This lower hull carries a 1.1 kg radio-controlled tank (100,000 a year); in mm from the floor midway between the axles, x forward, a body meets it at z = 61 with six 2.6 screws from below at (104, ±33), (−19, ±53), (−107, ±33). Two drive cases rest at z = 40 on screws at (±85, ±26) and (±30, ±20), their 8.8 noses leaving the sides at x = ±81, z = 42; a board lies at z = 58 on screws at (±19, ±31); a 37 × 68 × 19 battery and its plug enter from below, behind a 1.6 door with tabs at x = ±9 and an M2.5 screw at y = −39.5; a 20 mm speaker sits at (0, 49.5), a 12.7 × 6.9 switch at (0, −53). A 12 mm tail nozzle at z = 63.5, with a 3 mm pip at y = −6.7, needs closing in below, its tank needs backing at x = −105.9, and spilt water must escape.

Nearly everything here is reached from above or below, so I make the tub as one ABS moulding with 2 mm walls that draws vertically and needs no slide. The battery bay is a box turned upside down in the floor. Its roof carries the four board posts, which saves a separate frame.

The slots for the axle noses are open at the top, so closed drive cases drop straight in. Their sides flare by 3.2°, because mould steel shuts on steel there. Deep wells take the body screws from below.

The floor lies at z = 27. Four round bulges reach 6 mm lower and have 3 mm holes, so water collects there and leaves. A spout at (−105, −21) drains the tail. Its mouth is at z = 31, but the sloping underside reaches down to z = 30.5 at the hole's front edge, so I start the hole at z = 30. Started at the mouth, it would leave a lip up to 0.5 mm thick across part of it, which can't draw. At the tail a tongue fills the gap under the nozzle and its pip, and two 1.2 mm ribs stand close ahead of the tank's bearing face to take a knock.

CAD program (build123d, mm):

```python
"""Tub."""

import math
from functools import cache
from build123d import *

WALL = 2.0
DRAFT, RIB_DRAFT, SHUT_DRAFT = 1.0, 0.6, 3.2  # the last is for edges along which steel shuts on steel
SMALL_PILOT = 1.8
HULL_PILOT = 2.05
HULL_CLEAR = 2.8
AXLE_X = 81
AXLE_Z = 42
SEAM_Z = 61
FLOOR_Z = 27
FORM_FOOT = 42
SPINE = [(121.2, FORM_FOOT), (116.5, 89.7), (90, 96), (52, 99.5), (-62, 101.5), (-92, 99.4), (-116, 95.2), (-122.4, FORM_FOOT)]
NOZZLE_Z = 63.5
NOZZLE_D = 12
PIP_AT, PIP_D, SADDLE_Z = (6.7, -1.6), 3, 60.8  # the pip stands to the right of the nozzle; a tongue of the tub closes the panel under both
TONGUE_W = 8.8  # width, taken at the axles' height, of the body's tongues, which close the tub's slots over the drive cases' noses
TUB_PLAN = [(121.3, 35), (112, 56), (106.7, 60.2), (-102, 60.2), (-102.5, 62.5), (-107, 62.5), (-114.4, 58.4), (-118.6, 50), (-122.6, 39), (-124.3, 31)]
REAR_BUMPER_Z, GUARD_Y = 67.5, 30
SKID_Y, SKID_T, POD_VENTS, POD_VENT_PITCH = 29.5, 1.2, 5, 12.5
BULGES, BULGE_D, BULGE_H = [(sx * 68, sy * 33) for sx in (1, -1) for sy in (1, -1)], 20, 6
SPOUT_AT, SPOUT_D = (-105, -21, 31), 7
HULL_POSTS = [(x, s * y) for x, y in ((104, 33), (-19, 53), (-107, 33)) for s in (1, -1)]
BAY_X = 22.5
BAY_Y = 34.7
BAY_TOP = 48.6
DOOR_T = 1.6
DOOR_SLIDE = 3.2
DOOR_SCREW_Y = -39.5
INSERT_Z = 34
INSERT_L = 4
DRAIN_D = 3  # the tub drains through its bulges and the spout
PACK, PACK_X = (37, 68, 19), -3.4  # two 18650 cells side by side
BOARD_Z = 58
BOARD_HOLES = [(sx * 19, sy * 31) for sx in (1, -1) for sy in (1, -1)]
SPEAKER_AT, SWITCH_AT, BAY_HOLE = (0, 49.5), (0, -53), (12.6, 21.6, -26, -16.5)  # the hole passes a JST VH plug
CASE_MOUNTS = [(x, s * y) for x, y in ((4, 26), (-51, 20)) for s in (1, -1)]
CASE_FLANGE = 2
TANK_X = (-108.5, -84.5)
TANK_Z = (59, 82)
TANK_SKIRT = 2.6
UP = (0, 0, 1)
DOWN = (0, 0, -1)
RIGHT = (0, -1, 0)
AHEAD = (1, 0, 0)
BACK = (-1, 0, 0)


def polar(radius, angle, about=(0, 0)):
    return about[0] + radius * math.cos(math.radians(angle)), about[1] + radius * math.sin(math.radians(angle))


def level(z):
    """Plan view (x, y), built upward."""
    return Plane.XY.offset(z)


def ceiling(z):
    """Plan view (x, -y), built downward."""
    return Plane((0, 0, z), x_dir=AHEAD, z_dir=DOWN)


def side(y):
    """Side view (x, z), built toward the right."""
    return Plane((0, y, 0), x_dir=AHEAD, z_dir=RIGHT)


def rear(x):
    """Rear view (-y, z), built backward."""
    return Plane((x, 0, 0), x_dir=RIGHT, z_dir=BACK)


def corners(u0, u1, v0, v1):
    return [(u0, v0), (u1, v0), (u1, v1), (u0, v1)]


def both(half):
    """A plan from its left half."""
    return half + [(x, -y) for x, y in half[::-1]]


def across(half):
    """A front view from one half."""
    return half + [(-y, z) for y, z in half[::-1]]


def pair(*shapes):
    return [*shapes, *(shape.mirror(Plane.XZ) for shape in shapes)]


def inset(points, by):
    ring = [Vector(p) for p in points]
    hand = math.copysign(1, sum(a.cross(b).Z for a, b in zip(ring, ring[1:] + ring[:1])))
    inward = [Vector(a.Y - b.Y, b.X - a.X).normalized() * hand for a, b in zip(ring, ring[1:] + ring[:1])]
    return [p + (inward[k - 1] + inward[k]) * (by / (1 + inward[k - 1].dot(inward[k]))) for k, p in enumerate(ring)]


def outline(plane, points, wall=0.0, arcs=()):
    """A closed sketch through points, moved in by wall; the points listed in arcs are the middles of arcs."""
    ring, edges = inset(points, wall), []
    for k, (point, after) in enumerate(zip(ring, ring[1:] + ring[:1])):
        if k in arcs:
            edges.append(Edge.make_three_point_arc(ring[k - 1], point, after))
        elif (k + 1) % len(ring) not in arcs:
            edges.append(Edge.make_line(point, after))
    with BuildSketch(plane) as sketch:
        make_face(edges)
    return sketch.sketch


def drawn(plane, sketch, depth, angle):
    """A sketch extruded from its plane, narrowing by the draft angle."""
    with BuildPart() as feature:
        extrude(sketch, amount=depth, dir=plane.z_dir)
        if angle:
            draft(feature.faces().filter_by(lambda face: abs(face.normal_at().dot(plane.z_dir)) < 0.01), plane, angle)
    return feature.part


def prism(plane, points, depth, angle=0.0, wall=0.0, arcs=()):
    return drawn(plane, outline(plane, points, wall, arcs), depth, angle)


def slot(plane, a, b, width, depth, angle=0.0):
    with BuildSketch(plane) as sketch:
        SlotCenterPoint((Vector(a) + Vector(b)) / 2, b, width)
    return drawn(plane, sketch.sketch, depth, angle)


def faceted(plane, points, depth, facets, wall=0.0, angle=DRAFT, arcs=()):
    """A drafted prism, trimmed by facets through three corners each; with wall, the room inside it."""
    with BuildPart() as feature:
        add(prism(plane, points, depth - wall, angle, wall, arcs))
        for a, b, c in facets:
            normal = (Vector(b) - Vector(a)).cross(Vector(c) - Vector(a))
            split(bisect_by=Plane(a, z_dir=normal * math.copysign(1, normal.dot(plane.z_dir))).offset(-wall), keep=Keep.BOTTOM)
    return feature.part


def eased(tray, rim, radius):
    """A tray or its room, with all edges rounded but those of its rim, at height rim."""
    return tray.fillet(radius, [edge for edge in tray.edges() if abs(edge.center().Z - rim) > 0.01])


def mirrored(facets):
    return facets + [[(x, -y, z) for x, y, z in facet] for facet in facets]


def peg(at, toward, d, length, angle=0.0):
    """A round boss or core pin, d across at its start and narrowing by the draft angle."""
    plane = Plane(at, z_dir=toward)
    return Solid.make_cone(d / 2, d / 2 - length * math.tan(math.radians(angle)), length, plane) if angle else Solid.make_cylinder(d / 2, length, plane)


def pilot(at, toward, d, depth):
    """The cored hole for a thread-forming screw, d across where the screw grips."""
    return peg(at, toward, d + 0.08, depth, RIB_DRAFT)


def block(x0, x1, y0, y1, z0, z1):
    return Solid.make_box(x1 - x0, y1 - y0, z1 - z0, Plane((x0, y0, z0)))


def turned(points, plane=Plane.XY, arcs=()):
    """A profile of (radius, height) revolved about the plane's normal."""
    with BuildPart() as feature:
        revolve(outline(Plane.XZ, points, arcs=arcs), Axis.Z)
    return feature.part.moved(plane.location)


def tail_x(z, depth=0.0):
    """Where the leaning tail panel lies at height z, or what lies depth behind it."""
    (x1, z1), (x0, z0) = SPINE[-2:]
    return x0 + (x1 - x0) * (z - z0) / (z1 - z0) + depth


def axle_slot(x, grow, foot):
    """The side view of the tongue over an axle, grown to the slot that it closes."""
    lean = math.tan(math.radians(SHUT_DRAFT))
    return [(x + s * (TONGUE_W / 2 + grow + (z - AXLE_Z) * lean), z) for s in (-1, 1) for z in (foot, SEAM_Z + 1)[::s]]


@cache
def tub_hull(wall):
    facets = [[(121, 0, 47), (121, 9, 47), (101, 0, FLOOR_Z)], [(-124, 0, 45), (-124, 9, 45), (-98, 0, FLOOR_Z)]]
    facets += mirrored([[(121, 35, 47), (109, 60, 47), (101, 35, FLOOR_Z)], [(-123, 35, 46), (-112, 62, 48), (-98, 35, FLOOR_Z)]])
    return faceted(ceiling(REAR_BUMPER_Z + 3), both(TUB_PLAN), REAR_BUMPER_Z + 3 - FLOOR_Z, facets, wall, RIB_DRAFT, arcs=(6, 13))


@cache
def tub_pods(wall):
    facets = mirrored([[(0, 75.5, 43), (9, 75.5, 43), (0, 61, FLOOR_Z)]])
    facets += mirrored([[(s * 42, 60, SEAM_Z), (s * 37.7, 76, SEAM_Z), (s * 36.2, 60, 43)] for s in (1, -1)])
    return faceted(ceiling(SEAM_Z + 3), corners(-48, 48, -76, 76), SEAM_Z + 3 - FLOOR_Z, facets, wall)


def tub_rim():
    """All that lies over the tub's rim: the rear bumper stands higher at its corners and is notched under the nozzle."""
    notch = prism(rear(-117), across([(10, 51), (17, 56.5), (30.5, 56.5), (31.4, REAR_BUMPER_Z + 5)]), 12)
    level_rim = prism(side(90), [(-104.5, SEAM_Z), (140, SEAM_Z), (140, 100), (-140, 100), (-140, REAR_BUMPER_Z), (-104.8, REAR_BUMPER_Z)], 180)
    axle_slots = [prism(side(70), [*axle_slot(x, 0.1, AXLE_Z)[:2], (x, AXLE_Z - TONGUE_W / 2 - 0.1), *axle_slot(x, 0.1, AXLE_Z)[2:]], 140, arcs=(2,)) for x in (AXLE_X, -AXLE_X)]
    return [notch, level_rim, *axle_slots]


def tub_pockets():
    """What is open from below: battery bay, door rebate, the way of the door's screw, and screw wells."""
    bay = prism(level(FLOOR_Z - 1), corners(-BAY_X, BAY_X, -BAY_Y, BAY_Y), BAY_TOP - FLOOR_Z + 1, DRAFT)
    rebate = block(-BAY_X - 1, BAY_X + 1, DOOR_SCREW_Y - 7, BAY_Y + 1, FLOOR_Z - 1, FLOOR_Z + DOOR_T)
    partition = prism(ceiling(BAY_TOP + 1), corners(PACK_X + PACK[0] / 2 + 0.1, PACK_X + PACK[0] / 2 + 1.5, -24, 6), 12, RIB_DRAFT)
    screw_way = slot(level(FLOOR_Z), (0, DOOR_SCREW_Y), (0, DOOR_SCREW_Y - DOOR_SLIDE), 5, INSERT_Z - FLOOR_Z, RIB_DRAFT)
    insert_seat = peg((0, DOOR_SCREW_Y, INSERT_Z - 1), UP, 3.42, INSERT_L + 2.6)
    return [bay - partition, rebate, screw_way, insert_seat, *[peg((x, y, SEAM_Z - 2), DOWN, 5.4, 34, -RIB_DRAFT) for x, y in HULL_POSTS]]


def tub_drains():
    return [peg((x, y, FLOOR_Z - BULGE_H - 1), UP, DRAIN_D, WALL + 2) for x, y in BULGES] + [peg((*SPOUT_AT[:2], SPOUT_AT[2] - 1), UP, DRAIN_D + 0.8, 9, SHUT_DRAFT)]  # from below the sloping underside, so that no lip is left


def tab_windows():
    return [prism(level(FLOOR_Z + 1), corners(x - 3.3, x + 3.3, BAY_Y - 0.3, BAY_Y + 4), 25, -SHUT_DRAFT) for x in (-9, 9)]


def bulges(wall):
    """The four round bulges under the floor; with wall, the room in them."""
    r, foot, blend = BULGE_D / 2 - wall, FLOOR_Z - BULGE_H + wall, 3.5 - wall
    profile = [(0, foot), (r - 0.3 - blend, foot), polar(blend, -45, (r - 0.3 - blend, foot + blend)), (r - 0.28, foot + blend), (r, FLOOR_Z + 1 + wall), (0, FLOOR_Z + 1 + wall)]
    return [turned(profile, Plane((x, y, 0)), arcs=(2,)) for x, y in BULGES]


def nozzle_saddle():
    """The tongue that fills the slot under the nozzle, flush with the tail panel."""
    left, right, sill = NOZZLE_D / 2 + 0.15, PIP_AT[0] + PIP_D / 2 + 0.15, 50.8
    with BuildPart() as tongue:
        add(prism(side(10), [(-123, 42), (-119, 42), (-119.2, SADDLE_Z), (tail_x(SADDLE_Z), SADDLE_Z), (tail_x(sill), sill), (-123, sill)], 20))
        add(prism(level(42), corners(-126, -116, -right - 0.1, left + 0.1), 20, RIB_DRAFT) & tub_hull(1), mode=Mode.INTERSECT)
        add([peg((-116, 0, NOZZLE_Z), BACK, NOZZLE_D + 0.2, 9), peg((-116, -PIP_AT[0], NOZZLE_Z + PIP_AT[1]), BACK, PIP_D + 0.2, 9)], mode=Mode.SUBTRACT)
    return tongue.part


@cache
def make_tub():
    floor_top = FLOOR_Z + WALL
    with BuildPart() as tub:
        add([tub_hull(0), tub_pods(0), *pair(prism(ceiling(58), corners(-125.6, -123, 9, 27.5), 11, DRAFT))])  # with two pads on the rear bumper
        skid = prism(ceiling(46), corners(96, 119.5, -SKID_Y, SKID_Y), 46 - FLOOR_Z, DRAFT) & tub_hull(-SKID_T)
        add([skid, *bulges(0), peg(SPOUT_AT, UP, SPOUT_D, 5, -3)])
        chin = [both([(116.5, 6.5), (109, 7.5)]), *([(116.5, s * 11), (116.5, s * 17), (106, s * 25), (106, s * 12.5)] for s in (1, -1))]
        slots = slot(level(FLOOR_Z), (107.3, 40.5), (102.7, 50), 4, 14, DRAFT) - tub_hull(0.8)
        vents = [slot(level(FLOOR_Z), (x + 3, 66), (x, 71), 4.6, 18, DRAFT) - tub_pods(0.8) for x in ((k - (POD_VENTS - 1) / 2) * POD_VENT_PITCH - 3 for k in range(POD_VENTS))]
        add([*[prism(level(FLOOR_Z), points, 22, DRAFT) - tub_hull(-0.3) for points in chin], *pair(slots, *vents)], mode=Mode.SUBTRACT)
        add([eased(tub_hull(WALL), REAR_BUMPER_Z + 3, WALL / 2), eased(tub_pods(WALL), SEAM_Z + 3, WALL / 2), *bulges(WALL)], mode=Mode.SUBTRACT)
        add(tub_rim(), mode=Mode.SUBTRACT)
        guard = prism(ceiling(SEAM_Z + 2), corners(119.7, 125, GUARD_Y - 2.2, GUARD_Y + 2.2), 16, DRAFT) & prism(side(40), [(119.7, 47), (126, 47), (126, SEAM_Z), (125, SEAM_Z), (122.5, 63), (119.7, 63)], 80)
        # bay, posts, seats, and two ribs that take a knock on the nozzle off the tank
        bay = prism(level(floor_top - 0.5), corners(-BAY_X - WALL, BAY_X + WALL, -BAY_Y - WALL, BAY_Y + WALL), BAY_TOP - FLOOR_Z + 0.5, DRAFT)
        frame = block(-BAY_X - 2.5, BAY_X + 2.5, DOOR_SCREW_Y - 9, BAY_Y + 2.5, floor_top - 0.5, FLOOR_Z + DOOR_T + 1.4)
        posts = [peg((x, y, SEAM_Z), DOWN, 8.2, 34, -RIB_DRAFT) & tub_hull(1) for x, y in HULL_POSTS]
        mounts = [(s * (AXLE_X + x), y) for x, y in CASE_MOUNTS for s in (1, -1)]
        bosses = [peg((x, y, floor_top - 0.5), UP, 5.6, AXLE_Z - CASE_FLANGE - floor_top + 0.5, RIB_DRAFT) for x, y in mounts]
        bosses += [peg((x, y, BAY_TOP + 1), UP, 5, BOARD_Z - BAY_TOP - 1, RIB_DRAFT) for x, y in BOARD_HOLES]
        bosses += [slot(level(floor_top), (0, DOOR_SCREW_Y - DOOR_SLIDE), (0, 1 - BAY_Y), 8, INSERT_Z + 1.5 - floor_top, RIB_DRAFT),
                   slot(level(INSERT_Z), (0, DOOR_SCREW_Y), (0, 1 - BAY_Y), 7.2, INSERT_L + 3, RIB_DRAFT), peg((*SPEAKER_AT, floor_top - 0.5), UP, 22.6, 3.5)]
        x, y = SWITCH_AT
        holder = prism(level(floor_top - 0.5), corners(x - 7.8, x + 7.8, y - 4.9, y + 4.9), 7, RIB_DRAFT)
        x, z = TANK_X[0] + TANK_SKIRT + 0.25, TANK_Z[0] - 0.5
        tank_stop = prism(ceiling(z), corners(x, x + 14, 8.4, 9.6), 31, -RIB_DRAFT) & prism(side(0), [(x - 1, 20), (x + 16, 20), (x + 12, z - 16), (x + 4, z), (x + 0.6, z), (x - 1, z - 1.6)], 20) & tub_hull(1)
        add([*pair(guard, tank_stop), bay, frame, *posts, *bosses, holder, nozzle_saddle()])
        add(tub_pockets(), mode=Mode.SUBTRACT)
        holes = [peg((x, y, SEAM_Z - 3), UP, HULL_CLEAR, 4) for x, y in HULL_POSTS] + [pilot((x, y, AXLE_Z - CASE_FLANGE), DOWN, HULL_PILOT, 11) for x, y in mounts]
        holes += [pilot((x, y, BOARD_Z), DOWN, SMALL_PILOT, 7.8) for x, y in BOARD_HOLES] + tub_drains()
        speaker = [peg((*SPEAKER_AT, floor_top + 1), UP, 20.1, 3), peg((*SPEAKER_AT, floor_top), UP, 16.8, 2)]
        speaker += [peg((*polar(r, a, SPEAKER_AT), FLOOR_Z - 1), UP, 3, 4) for r, a in [(0, 0)] + [(5.5, 60 * k) for k in range(6)]]
        x, y = SWITCH_AT
        switch = [block(x - 6.4, x + 6.4, y - 3.5, y + 3.5, floor_top, 45), block(x - 4.5, x + 4.5, y - 2, y + 2, FLOOR_Z - 1, floor_top + 1)]
        add([*holes, *speaker, *switch, *tab_windows(), block(*BAY_HOLE, BAY_TOP - 1, BAY_TOP + 3)], mode=Mode.SUBTRACT)
    return tub.part


result = make_tub()
```
